This cover closes the side of a delivery robot over its drive wheel, and comes off for access to it. Heights are from the floor, lengths from the axle, and widths from the robot's centre plane.

- Four M4 threads in steel edges 240 mm out, 106 mm to each side of the axle, at heights of 112 and 180 mm.
- The wheel's screw heads reach 239 mm out.
- The front cover ends 140 mm ahead. It slides 16 mm toward this one and may flex 3 mm more. The fixed rear cover ends 140 mm behind. Their inner faces are 246 mm out.
- No open gap may show beside either.
- The upper cover begins at 202 mm. Lower covers begin at 85 mm.
- Nothing beyond 250 mm out. Feet and trolleys will knock it.
- 1600 a year.

The sliding neighbour shapes this piece. Its visible face is only 241 mm long, which leaves 19.6 mm at each end, so the bumper can use its 16 mm and still flex. A sunken lip at each end closes the gap to within 0.6 mm of the neighbour's edge. Its face lies 5.5 mm back, about 2 mm inside the neighbour's wall. The lips and the webs that carry them have the face's full height of 115.5 mm; at 105.5 mm they would leave the gap open for 5 mm above and below. Both ends are the same, so one moulding fits left and right.

It is injection-moulded in PC-ABS, which stands knocks, with a 3 mm wall. The inner face lies 7 mm clear of the wheel's screws, but alone it would stay so only while nothing presses on it. The wells are 212 mm apart, and even with its ends held rigid the flat face would bend onto the turning screws under some 90 N at mid-length; a foot brings more. So a 2 mm sheet of S355 steel, 225 x 110 mm, is glued behind the face, with slots 16 mm wide, open to its ends, round the wells. That leaves 5 mm of room, which takes over 400 N at mid-length to close; S235 would stay bent from less. The sheet weighs 0.38 kg. It is a piece of its own: the program draws it as `backing`, and its result is the moulding alone.

The face sits 9.4 mm outside the threads. Four tapered wells bridge that distance, bear on the steel edges, and sink the screw heads below the surface. Face, lips and wells all draw in one direction, so the tool needs no slides.

The model, in build123d:

```python
"""Side skirt. Covers the drive wheel. Its face is z = 0, 249.4 mm out, with x along the robot from the axle and y up from the floor; its sunken lips close the gaps to bumper and rear skirt"""

from build123d import *

WIDTH = 500
WALL = 3
BAND_Z0 = 85
SHELL_Z0 = 202
WAIST_GAP = 1.5
SKIRT_Y, SEAM = 140, 0.6  # where bumper and rear skirt end
HANGER_X, SIDE_SCREW_Z = 240, (112, 180)
PLATE_T = 8
TUBE = 40
CROSS_Y = 130
BUMPER_TRAVEL = 16
CLEAR = {3: 3.4, 4: 4.5, 5: 5.5, 6: 6.6, 8: 9}  # ISO 273 medium
SIDES = (1, -1)
UP = (Align.CENTER, Align.CENTER, Align.MIN)
SIDE_SCREW_Y = CROSS_Y - (TUBE + PLATE_T) / 2


def both(x, ys):
    """Places at x and at -x, ahead of the axle and behind it."""
    return [(s * x, y) for s in SIDES for y in ys]


SIDE_SCREWS = both(SIDE_SCREW_Y, SIDE_SCREW_Z)


def pad(w, h, r=0, at=(0, 0, 0)):
    """A rectangle with round corners, as a section for lofts."""
    with BuildSketch(Plane(at)) as section:
        RectangleRounded(w, h, r) if r else Rectangle(w, h)
    return section.sketch


def rods(d, places, z0, z1, frame=Location()):
    """Round bars along the frame's z: bosses when added, holes when subtracted."""
    with BuildPart() as bars:
        with Locations(*[frame * Pos(x, y, z0) for x, y in places]):
            Cylinder(d / 2, z1 - z0, align=UP)
    return bars.part


CUT = Mode.SUBTRACT
BUMPER_ROOM = BUMPER_TRAVEL + 3  # the bumper flexes past its stop and still clears the side skirts
SIDE_SKIRT_L = 2 * (SKIRT_Y - SEAM - BUMPER_ROOM)
SIDE_SKIRT_X, LIP_BACK = WIDTH / 2 - 0.6, 5.5
BACKING, BACKING_SLOT = (225, 110, 2), 16  # steel sheet S355

high, middle = SHELL_Z0 - WAIST_GAP - BAND_Z0, (SHELL_Z0 - WAIST_GAP + BAND_Z0) / 2
deep, half, lip = SIDE_SKIRT_X - HANGER_X, SIDE_SKIRT_L / 2, BUMPER_ROOM + 3
with BuildPart() as skirt:
    loft([pad(SIDE_SKIRT_L, high, at=(0, middle, -WALL)), pad(SIDE_SKIRT_L - 0.2, high - 0.2, at=(0, middle, 0))], ruled=True)
    for s in SIDES:
        loft([pad(3, high, at=(s * (half - 1.5), middle, -WALL)), pad(3, high, at=(s * (half - 1.5), middle, -LIP_BACK))], ruled=True)
        loft([pad(lip - less, high - less, at=(s * (half - 3 + lip / 2), middle, z)) for less, z in ((0, -LIP_BACK), (0.2, -LIP_BACK - 2.4))], ruled=True)
    with Locations(*[(x, y, -deep) for x, y in SIDE_SCREWS]):  # wells for the screws
        Cone(7, 7.4, deep - WALL, align=UP)
        with Locations((0, 0, WALL)):
            Cone(4.8, 5.2, deep - WALL, align=UP, mode=CUT)
    add(rods(CLEAR[4], SIDE_SCREWS, -deep, 0), mode=CUT)

with BuildPart() as backing:  # glued behind the face, keeps it off the wheel's screws
    with BuildSketch(Plane.XY.offset(-WALL)):
        with Locations((0, middle)):
            Rectangle(*BACKING[:2])
        with Locations(*both(SIDE_SCREW_Y + 20, SIDE_SCREW_Z)):  # slots round the wells, open to the sheet's ends
            SlotCenterToCenter(40, BACKING_SLOT, mode=CUT)
    extrude(amount=-BACKING[2])

result = skirt.part  # the moulding alone; the sheet is a piece of its own
```
